A magnetic sensor reads the steering angle of a small cart from a magnet on top of the steering stem. Design the support that holds its board above the magnet, on the stem's axis; one is made a year. Heights count from the top of a 5 mm aluminium shelf. The bearing housing, 52 mm in diameter, rises to 47 mm, and the magnet's face is at 56. Round the housing are six screw heads, 10 mm across, on an 88 mm circle, with the first straight ahead. The board is 23 mm square and 1.6 thick, with its chip 1.5 mm high underneath and two holes on a diagonal, 8 mm from the middle in both directions. The chip should stay 0.5 to 1.5 mm from the magnet. The load is only the board and its lead, and the support mustn't disturb the field.

Plastic leaves the magnet's field alone, and with hardly any load a printed arch in PETG is enough. It is printed on its side, so that the layers run round the arch and not across its legs.

The board hangs under the top, whose underside is 60 mm above the shelf. Less board and chip, the chip's face is at 56.9 mm, a gap of 0.9.

The legs stand 58 mm apart and clear the housing by 3 mm each side. They are placed across the cart, where there is a gap between two screw heads. That gap is 34 mm, and the arch is 24 wide.

The top is 5 mm thick, the legs and feet 4. Each foot has a 4.5 mm hole, 47 mm from the axis, for an M4 screw into the shelf. Two 1.7 mm pilot holes take the board's tapping screws.

CAD program (CadQuery, mm):

```python
"""Sensor bridge."""

import cadquery as cq

GRID = 40
HALF = GRID / 2
CLEAR = {2: 2.4, 3: 3.4, 4: 4.5, 5: 5.5, 6: 6.6, 8: 9}
SHELF_RAIL_Z = 260
B6004 = (20, 27, 42, 12)
SHELF_Z, SHELF_T = SHELF_RAIL_Z + HALF, 5
SHELF_TOP = SHELF_Z + SHELF_T
LOW_BEARING_Z, BEARING_SPAN = 247, 70
TOP_BEARING_Z = LOW_BEARING_Z + BEARING_SPAN
STEM_NUT_Z = TOP_BEARING_Z + B6004[3]
STEM_TOP = STEM_NUT_Z + 11
BRIDGE_W, BRIDGE_T, BRIDGE_IN, BRIDGE_OUT, BRIDGE_SCREW, BRIDGE_Z = 24, 5, 29, 53, 47, STEM_TOP + 5
SENSOR_HOLES = 8
TAPPING_PILOT = {2.2: 1.7, 2.9: 2.3}
SIDES = (-1, 1)


def mirrored(half):
    """The corners of one half, followed by their twins across the first axis."""
    return [*half, *[(c[0], -c[1], *c[2:]) for c in reversed(half) if c[1]]]


BRIDGE_H = BRIDGE_Z - SHELF_TOP
SENSOR_SCREWS = [(side * SENSOR_HOLES, side * SENSOR_HOLES) for side in SIDES]

t, foot = BRIDGE_T, 4
half = [(BRIDGE_H, BRIDGE_IN, 1), (0, BRIDGE_IN), (0, BRIDGE_OUT), (foot, BRIDGE_OUT), (foot, BRIDGE_IN + foot, 2), (BRIDGE_H + t, BRIDGE_IN + foot, 3)]
corners = mirrored(half)
bridge = (
    cq.Workplane("YZ")
    .polyline([(c[1], c[0]) for c in corners])
    .close()
    .extrude(BRIDGE_W / 2, both=True)
)
for z, y, radius in (c for c in corners if len(c) > 2):
    bridge = bridge.edges(cq.selectors.NearestToPointSelector((0, y, z))).fillet(radius)

top = cq.Workplane("XY", origin=(0, 0, BRIDGE_H + t))
bridge = (
    bridge.copyWorkplane(top)
    .pushPoints([(0, side * BRIDGE_SCREW) for side in SIDES])
    .hole(CLEAR[4])
    .copyWorkplane(top)
    .pushPoints(SENSOR_SCREWS)
    .hole(TAPPING_PILOT[2.2])
)

result = bridge
```
